People walk close to a fogger whose hot barrel sticks out ahead of a robot, so the barrel needs a cover that keeps hands off and lets heat out. The barrel is an oval tube 68 mm wide and 42 mm high. The cover is held at its rear by a steel plate, the datum, and at 545 mm by a ring that fits inside an oval of 82 × 56 mm. The barrel runs on past the ring and ends 715 mm from the datum. Two injectors with 8 mm shanks pass through it 512 mm from the datum, both leaning 30 degrees from straight down to the left. One crosses the lower left flank, the other the underside 4 mm left of the middle. As the engine warms they move 9 mm forward. It works in rain and disinfectant; 100 a year.

The ring fixes the inside at 82 × 56 mm. With 1 mm sheet the cover is 84 × 58 mm outside, and 7 mm of air separates it from the barrel. A cover that ended at 545 mm would leave the barrel's last 170 mm bare to burn a hand, so this one runs the full 715 mm. The ring's designer is asked to move the ring forward by 170 mm, to the cover's front end: left at 545 mm, it would leave the 7 mm gap there open to a finger. Stainless 304 needs no paint, which the heat would spoil.

All openings are laser-cut in the flat sheet. It is then rolled to the oval and welded along one seam underneath, out of sight. No press tool is needed for 100 a year.

Staggered slots of 11 × 4 mm run round both curved flanks, 17 mm apart round the girth and 14 mm along. They open about 15% of the flank for air. At 5 mm wide they would open about 18%, but wouldn't keep a fingertip off the barrel: ISO 13857 asks for 10 mm behind such a slot, and the barrel lies 8 mm behind the cover's outer face. Behind a slot of 4 mm, 2 mm is enough. The flat top and bottom between the flanks have no such slots.

Each injector has an opening 20 mm long, set 5 mm forward of its cold position, which leaves the shank 11 mm to move forward. Cold or hot, that alone would leave a hole of at least 10 × 11 mm beside the shank, and a finger could reach the barrel through it. The injectors' designer is therefore asked for a sliding plate on each shank, of 1 mm stainless sheet, 50 mm long and 20 mm wide, which moves with the shank and shuts the hole in both positions. One plate is rolled to the flank and has a round hole of 8.5 mm; the other is flat, and its hole is 10.5 mm long across the barrel, since the shank leans there. Two bridges, laser-cut from 4 mm stainless sheet and welded to the outside of the cover behind and ahead of the openings, hold both plates against it with 0.4 mm of play. At 50 mm long the plates stay under both bridges, cold and hot. They are pushed in before the injectors are screwed in, and the seam is ground flush where one slides over it. The left flank drops the few slots that would run into its opening or meet a bridge. Surface temperature is to be tested, and so is how freely the plates slide.

CAD program (build123d, mm):

```python
"""Barrel guard. x points right, y forward and z up from the barrel's axis; the brief's datum lies at y = 370."""

import math
from build123d import *

GUARD_T = 1
GUARD_L = 370
BARREL_X = 13
BARREL_R = 29
BARREL_END = 1085
SEAM, PERFORATION, PERFORATION_ROW, PERFORATION_ARC = 0.2, (11, 4), 14, 17  # the slots have square ends
PIPE_X = 12.5
LANCE_Y = 882
LANCE_LEAN = 30
LANCE_SLOT, LANCE_GROWTH = (11, 20), 10  # the hot tubes carry the injectors forward in the shroud
BRIDGE_Y, BRIDGE_T, BRIDGE_H = 17, 4, 4  # two bridges hold the injectors' sliding plates: distance from the middle of the openings, thickness, height
PLATE_ROOM = 1.4  # height under the bridges for the 1 mm plates
BRIDGE_ENDS, ROOM_ENDS = (11, -15), (6.8, -17.9)  # x of the right end, on the underside, and z of the left end, on the flank


def oval(plane, half, r):
    """The section of the fogger's tubes: two half circles, half to each side."""
    with BuildSketch(plane) as shape:
        SlotCenterToCenter(2 * half, 2 * r)
    return shape.sketch


def across(y):
    """The plane square to the barrel at y; its normal points to the rear."""
    return Plane.XZ.offset(-y)


def on_flank(x, y, angle, r):
    """A place at r from an axis along y, so many degrees round from the top: z points outward."""
    return Pos(x, y) * Rot(0, math.copysign(angle, x), 0) * Pos(0, 0, r)


def lower_left(r, right, top):
    """The part of an oval that lies left of x = right and below z = top."""
    with BuildSketch(Plane.XY) as shape:
        SlotCenterToCenter(2 * BARREL_X, 2 * r)
        with Locations((right, top)):
            Rectangle(4 * r, 2 * r, align=(Align.MAX, Align.MAX), mode=Mode.INTERSECT)
    return shape.sketch


def bridge(plane):
    """The section of a bridge over both sliding plates; its feet reach into the cover's wall, as welded."""
    with BuildSketch(plane) as shape:
        add(lower_left(BARREL_R + BRIDGE_H, *BRIDGE_ENDS))
        add(lower_left(BARREL_R + PLATE_ROOM, *ROOM_ENDS), mode=Mode.SUBTRACT)
        SlotCenterToCenter(2 * BARREL_X, 2 * BARREL_R - GUARD_T, mode=Mode.SUBTRACT)
    return shape.sketch


half = BARREL_X
r = BARREL_R
rear = GUARD_L
front = BARREL_END
perforated = True

with BuildPart() as tube:
    extrude(oval(across(front), half, r), front - rear)
    extrude(oval(across(front), half, r - GUARD_T), front - rear, mode=Mode.SUBTRACT)
    with Locations((0, (rear + front) / 2, -r)):
        Box(SEAM, front - rear, 4 * GUARD_T, mode=Mode.SUBTRACT)
    if perforated:
        count, rows, step = int(math.pi * r / PERFORATION_ARC), int((front - rear - 36) / PERFORATION_ROW) + 1, math.degrees(PERFORATION_ARC / r)
        places = [(rear + 14 + row * PERFORATION_ROW, 90 + (k - (count - row % 2 - 1) / 2) * step) for row in range(rows) for k in range(count - row % 2)]
        with Locations(*[on_flank(s * half, y, angle, r) for s in (-1, 1) for y, angle in places if s > 0 or abs(y - LANCE_Y - LANCE_GROWTH / 2) > LANCE_SLOT[1] or angle < 180 - LANCE_LEAN - step]):
            Box(*PERFORATION, 4 * GUARD_T, mode=Mode.SUBTRACT)
    if front > LANCE_Y:  # slots for the injectors, in the left flank and in the underside
        y, lean = LANCE_Y + LANCE_GROWTH / 2, math.radians(LANCE_LEAN)
        for place, width in ((on_flank(-half, y, 180 - LANCE_LEAN, r), LANCE_SLOT[0]), (Pos(PIPE_X - r * math.tan(lean), y, -r), LANCE_SLOT[0] / math.cos(lean))):
            with Locations(place):
                Box(width, LANCE_SLOT[1], 4 * GUARD_T, mode=Mode.SUBTRACT)
        for s in (-1, 1):  # bridges behind and ahead of the openings
            extrude(bridge(across(y + s * BRIDGE_Y)), BRIDGE_T / 2, both=True)

result = tube.part
```
